- Two of these hold each steel catch on an aluminium pedal body.
- Datum: the catch's top face, on which the shoe's tread stands. Nothing may project above it.
- Catch: 2.2 mm thick, with a 4.5 mm hole countersunk at 90° to 7.4 mm.
- Body below: an M4 thread, usable to 6.9 mm beneath the catch.
- Load: 400 N upward on the catch, 8 mm ahead of the screws. The catch tips on its rear edge, about 7.9 mm behind them, so each screw sees about 400 N.
- Mud packs the drive, and a worn catch must still come off.
- Rain, hosing, vibration; threadlocker is allowed.
- 240,000 a year: four per pedal.

400 N on an M4's 8.8 mm² is only about 45 MPa, so the drive and the corrosion matter more than the shank.

The head is a 90° countersink, 6.8 mm across and 1.7 mm high. It sits wholly inside the 2.2 mm catch, flush with its top. That leaves little depth for a drive, so I use a six-lobe socket, no. 15, 1.1 mm deep. At the socket's floor there is still about 0.9 mm of metal round the lobes.

Overall length is 8 mm, so 5.8 mm enters the aluminium, nearly one and a half diameters, and stays clear of the thread's end. The tip is chamfered to start easily.

The screws are cold-headed from 23MnB4, thread-rolled, hardened to class 10.9 so that the shallow lobes last, zinc-plated and baked.

The model, in OpenSCAD:

```openscad
// Hook screw.

$fn = 96;

SCREW_D = 4;
HOOK_SCREW_L = 8;
HEAD_D = 6.8;
HEAD_RIM = 0.3;
HEAD_R = 0.2;
SINK_D = HEAD_D + 2 * HEAD_RIM;
LOBES = [for (k = [0:11]) (k % 2 == 0 ? 1.95 : 1.15) * [cos(k * 30), sin(k * 30)]];
LOBE_R = 0.3;
LOBE_DEPTH = 1.1;  // six-lobe socket no. 15, ISO 10664
eps = 0.01;

module screw() {
    rotate([0, 90, 0])
        rotate_extrude()
            polygon(concat(
                [[0, 0]],
                [for (i = [0:24]) let (a = i * 90 / 24)
                    [HEAD_D / 2 - HEAD_R + HEAD_R * sin(a), HEAD_R - HEAD_R * cos(a)]],
                [
                    [HEAD_D / 2, HEAD_RIM],
                    [SCREW_D / 2, (SINK_D - SCREW_D) / 2],
                    [SCREW_D / 2, HOOK_SCREW_L - 0.5],
                    [SCREW_D / 2 - 0.5, HOOK_SCREW_L],
                    [0, HOOK_SCREW_L]
                ]
            ));
}

module lobes() {
    // inner corners, then outer corners
    offset(r = -LOBE_R) offset(delta = LOBE_R)
        offset(r = LOBE_R) offset(delta = -LOBE_R)
            polygon(LOBES);
}

module socket() {
    rotate([90, 0, 90])
        translate([0, 0, -eps])
            linear_extrude(LOBE_DEPTH + eps)
                lobes();
}

difference() {
    screw();
    socket();
}
```
